Two cranks drive the legs of a small walking toy, and this axle turns them both. All positions are from the toy's centre plane.
- It runs in 1.58 mm holes in two plastic walls, each from 5.0 to 6.5 mm out.
- A plastic gear with a 1.45 mm bore is pressed on between 0.55 and 4.85 mm on one side, and must not slip.
- A crank is pressed on each end, from 6.65 to 10.15 mm. Its bore is 1.45 mm with a flat 0.475 mm from the axis.
- The cranks must stand exactly half a turn apart, with no way to assemble them wrongly.
- Torque is up to 5 N mm, with the spring overwound. One leg may carry the whole toy, 0.31 N, at 7.9 mm.
- About 120 rpm, lightly greased, indoors; 50,000 a year.

The loads are tiny. Torque gives 16 × 5 / (π × 1.5³) = 7.5 MPa, and the toy's weight on a 2.15 mm overhang about 2 MPa. Plain 1.5 mm steel wire needs no hardening, and gives 0.08 mm of running play in the holes.

Timing is what shapes the piece. Each end has a flat 0.5 mm from the axis and 3.5 mm long, and the two flats face opposite ways. The cranks can then only go on half a turn apart. The flats begin 0.15 mm outside the walls, so the bearings see a full round.

The axle is 20.3 mm long and ends flush with the cranks, with 0.2 mm points to start the presses. At this volume the wire is cut, pointed and flattened on a header, with no machining. A knurl under the gear stops it slipping, and nickel plating keeps off rust.

CAD program (CadQuery, mm):

```python
"""Leg axle. Steel wire through both walls, knurled under its gear; the knurl is rolled but not drawn. Opposed flats set the cranks half a turn apart"""

import cadquery as cq

LEG_X = 6.7  # inner face of leg and shoe
LEG_T = 2.4
FLANGE_T = 0.9
CASE_W = 13
END_PLAY = 0.15  # each shoulder to its wall
PLAY = 0.1  # half the length of each point
FLAT_AT = 0.5  # on the ends of the leg axle
SHAFT_D = 1.5  # the wire
OUTER = CASE_W / 2
HUB_X = OUTER + END_PLAY  # inner face of the cranks
FLANGE_X = LEG_X + LEG_T + END_PLAY
END_X = FLANGE_X + FLANGE_T


def rod(diameter, end, lead):
    """A round length along z from the origin; lead chamfers its end."""
    way, r = (1 if end > 0 else -1), diameter / 2
    return (
        cq.Workplane("XZ")
        .polyline([(0, 0), (r, 0), (r, end - way * lead), (r - lead, end), (0, end)])
        .close()
        .revolve(360, (0, 0), (0, 1))
    )


def flat(hand):
    return cq.Workplane("XY").box(SHAFT_D, SHAFT_D, END_X - HUB_X).translate(
        (-hand * (FLAT_AT + SHAFT_D / 2), 0, hand * (HUB_X + END_X) / 2)
    )


axle = (
    rod(SHAFT_D, -END_X, 2 * PLAY)
    .cut(flat(-1))
    .union(rod(SHAFT_D, END_X, 2 * PLAY))
    .cut(flat(1))
)

result = axle
```
